All the lifting thrust of a vertical actuator goes up through a double-row bearing, 40 mm outside diameter, into this part and on into a cast aluminium housing. Heights count from the bearing's upper face: the housing has an M42 × 1 thread from 0.5 to 6 mm, and the next fixed part begins at 6.5 mm. Only the bearing's outer ring, which is 34 mm across inside, may be touched. A locknut 28 mm across turns with the inner ring and reaches up to 5 mm. Thrust is 3.2 kN at the drive's limit, always upward on this part, and pulsing; the bench team needs 10,000 a year and must be able to tighten it from above.

This is a threaded ring in free-cutting steel, turned from tube. Its 30 mm bore leaves 1 mm round the turning locknut. Over the lowest 1 mm the bore opens to 35.6 mm, so the ring presses on the outer race alone and stays clear of the seal.

The height of 6 mm uses the housing's thread and stops short of the next part. With 0.7 mm chamfers, 4.6 mm of thread engages. Half of that in shear is π × 42 × 4.6 / 2 = 303 mm², so 3.2 kN gives about 11 MPa, low enough for threads in cast aluminium under a pulsing load. The pulsing could still unscrew the ring, so its thread is set in the housing with medium thread locker.

The locknut fills the middle and the housing surrounds the outside, so the tool has to work on the face. Two holes of 3 mm, 35.5 mm apart and 3 mm deep, take a pin spanner.

The model, in build123d:

```python
"""Retaining ring."""

from math import radians, tan
from build123d import *

POINT = tan(radians(31))  # height of a 118 degree drill point over its radius
EDGE = 0.5
FINE_D = 42
THRUST_SHOULDER = 35.6
RING_H, RING_BORE, RING_PCD, RING_PIN, RING_PIN_L = 6, 30, 35.5, 3, 3


def draw(points, plane=Plane.XZ):
    """A closed outline; a third number is the radius of an arc that ends at that point, positive anticlockwise."""
    with BuildSketch(plane) as sketch:
        with BuildLine():
            for a, b in zip(points, points[1:] + points[:1]):
                RadiusArc(a[:2], b[:2], -b[2]) if len(b) > 2 else Line(a[:2], b[:2])
        make_face()
    return sketch.sketch


def backwards(points):
    """The same contour from its other end."""
    arcs = [()] + [(-p[2],) if len(p) > 2 else () for p in points[:0:-1]]
    return [(*p[:2], *arc) for p, arc in zip(points[::-1], arcs)]


def turned(outside, inside):
    """The half section between two contours of (radius, z), both listed from the bottom up."""
    return draw(outside + backwards(inside))


def barrel(d, z0, z1, low=EDGE, high=EDGE):
    """The contour of a cylinder with chamfered ends; negative chamfers open a bore."""
    r = d / 2
    return [(r - low, z0), *[(r, z0 + abs(low))] * bool(low), *[(r, z1 - abs(high))] * bool(high), (r - high, z1)]


def drilled(at, along, d, depth, thread=0, thread_depth=0):
    """What a drill, and a tap after it, take out."""
    start = [(thread / 2, 1), (thread / 2, -thread_depth), (d / 2, -thread_depth)] if thread else [(d / 2, 1)]
    with BuildPart() as part:
        revolve(draw([(0, 1), *start, (d / 2, -depth), (0, -depth - POINT * d / 2)]), Axis.Z)
    return part.part.moved(Plane(at, z_dir=-Vector(along)).location)


RING_OUTSIDE = barrel(FINE_D, 0, RING_H, 0.7, 0.7)
RING_INSIDE = [*barrel(THRUST_SHOULDER, 0, 1, 0, 0), *barrel(RING_BORE, 1, RING_H, 0, 0)]

with BuildPart() as ring:
    revolve(turned(RING_OUTSIDE, RING_INSIDE), Axis.Z)
    add([drilled((s * RING_PCD / 2, 0, RING_H), (0, 0, -1), RING_PIN, RING_PIN_L) for s in (-1, 1)], mode=Mode.SUBTRACT)  # for a face pin spanner

result = ring.part
```
